- What it does: surrounds a water sonde under a buoy, lets water reach the probes, and carries ballast and mooring at its lower end.
- Datum: the tube's upper end, on its axis.
- Upper neighbour: a funnel spigot of 98.2 mm outside diameter, 8 mm long, welded in.
- The sonde is 60 mm in diameter and hangs on the axis down to 191 mm. Its probes lie between 47 and 137 mm.
- Lower neighbour: a flat end plate, welded on. Ballast and its bolts stand round the tube for the lowest 72 mm.
- The 8 kg ballast should hang deep, but the tube may be 750 mm long at most.
- Load: 1,250 N of mooring pull, up to 20° off the axis, 70 mm below the lower end.
- Submerged for good, in water that may be brackish.
- Yearly need: 30.

The spigot calls for a bore just over 98.2 mm. Stock tube of 101.6 × 1.5 mm has 98.6 mm, so I saw it to length and drill it in a jig. The grade is 316, for brackish water and for welding at both ends.

At 610 mm it reaches well below the sonde, and the extra length is lever for the ballast.

Nine rows of four 25 mm holes, 60 mm apart, let water through. One row lies beside the probes, with another close above them and a third close below. The lowest row's edge is 82 mm above the end plate, clear of the ballast and its bolts.

The weakest section is the top row, 645 mm above the pull. There 428 N × 645 mm gives 276 N m, or about 35 MPa on the drilled section. Direct pull brings it to 39 MPa, so the thin wall is enough.

CAD program (build123d, mm):

```python
"""Sonde tube. z = 0 is its lower end and z points up, so the brief's datum, the upper end, lies at z = TUBE_L."""

from build123d import *

AXES = (0, 90, 180, 270)
TUBE_D, TUBE_WALL, TUBE_L, TUBE_HOLE, TUBE_ROWS, TUBE_FIRST, TUBE_PITCH = 101.6, 1.5, 610, 25, 9, 95, 60


def radial(r, angle, z=0):
    """A place whose z axis points outward."""
    return Rot(0, 0, angle) * Pos(r, 0, z) * Rot(0, 90, 0)


def tube(d, wall, length):
    with BuildPart() as part:
        with BuildSketch():
            Circle(d / 2)
            Circle(d / 2 - wall, mode=Mode.SUBTRACT)
        extrude(amount=length)
    return part.part


TUBE_HOLES = [(a, TUBE_FIRST + k * TUBE_PITCH) for a in AXES for k in range(TUBE_ROWS)]

with BuildPart() as part:
    add(tube(TUBE_D, TUBE_WALL, TUBE_L))
    with Locations(*[radial(TUBE_D / 2, a, z) for a, z in TUBE_HOLES]):
        Cylinder(TUBE_HOLE / 2, TUBE_HOLE, mode=Mode.SUBTRACT)

result = part.part
```
